- Glossy red oval on the belly of a clay robot, the one shiny spot on a matt figure.
- Datum: the point where the badge's centre meets the belly's surface.
- The belly curves away sideways: 5.3 mm from the centre it has dropped back by about 0.9 mm. Up and down it is nearly straight.
- A chest panel begins 3.5 mm above the datum. Below, the belly is free for 4 mm.
- The clay is soft when the badge goes in and can take a seat up to 2 mm deep.
- It should stay put when the clay has dried, with no edge to get a fingernail under.
- 100,000 a year.

Clay dries matt, so the shine has to come from moulded ABS in a polished cavity.

The oval is 10.6 × 6.2 mm, which stays 0.4 mm under the panel. Its front is a dome 0.9 mm high that runs out to the edge, so top and bottom leave little to catch a nail.

The belly's curve decides the shape. A flat-backed badge on the surface would stand off by 0.9 mm at both ends. With a rim 1.1 mm deep behind the dome, the ends of a flat badge would sit only about 0.2 mm into the clay, and about 0.9 mm of rim would show there, where a nail could catch. So dome, rim and back are set back along the belly's curve, a 16 mm radius sideways, which comes to 0.9 mm at the ends. The front is bent more tightly, to 8.7 mm sideways, and so runs down to the clay at the ends too. The edge lies flush all round, and the rim is sunk by its full 1.1 mm. The seat has to follow the same curve, 1.1 mm deep all over, which the clay can take; I ask that of the belly's designer. The bond at the ends still needs a test. The rim narrows by 0.3 mm a side at the ends, which guides it into its seat. The gate is on the back, out of sight.

The model, in CadQuery:

```python
"""Badge. The origin is the datum; z points out of the belly, and y up it."""

import cadquery as cq

BADGE_WIDTH = 10.6
BADGE_HEIGHT = 6.2
BADGE_DOME = 0.9
BADGE_RIM = 1.1
RIM_TAPER = 0.3  # a side at the ends, over the depth of the rim
BELLY_R = 16  # sideways

r = BADGE_WIDTH / 2
drop = BELLY_R - (BELLY_R ** 2 - r ** 2) ** 0.5  # of the belly at the badge's ends
arc_r = lambda half, high: (half ** 2 + high ** 2) / (2 * high)
across, upright = arc_r(r, BADGE_DOME + drop), arc_r(BADGE_HEIGHT / 2, BADGE_DOME)  # radii of the front

# An oval plug that narrows inward, and has the badge's width and height where it meets the belly
top, bottom = 2 * BADGE_RIM - drop, -2 * BADGE_RIM - drop
plug = (
    cq.Workplane("XZ")
    .polyline([(0, top), (0, bottom), (r - 2 * RIM_TAPER, bottom), (r + 2 * RIM_TAPER, top)])
    .close()
    .revolve(360, (0, 0, 0), (0, 1, 0))
)
squash = BADGE_HEIGHT / 2 / (r + RIM_TAPER * drop / BADGE_RIM)
oval = plug.val().transformGeometry(cq.Matrix([[1, 0, 0, 0], [0, squash, 0, 0], [0, 0, 1, 0]]))

# The front is part of a barrel that lies along y, and comes down to the belly all round the edge
end_x, end_y = across - 0.4 * upright, 0.8 * upright
barrel = (
    cq.Workplane("XY", origin=(0, 0, BADGE_DOME - across))
    .moveTo(0, -end_y)
    .lineTo(end_x, -end_y)
    .threePointArc((across, 0), (end_x, end_y))
    .lineTo(0, end_y)
    .close()
    .revolve(360, (0, 0, 0), (0, 1, 0))
)

# The back follows the belly at the depth of the rim
belly = (
    cq.Workplane("XZ", origin=(0, 0, -BELLY_R))
    .circle(BELLY_R - BADGE_RIM)
    .extrude(BADGE_HEIGHT, both=True)
)

result = cq.Workplane(obj=oval).intersect(barrel).cut(belly)
```
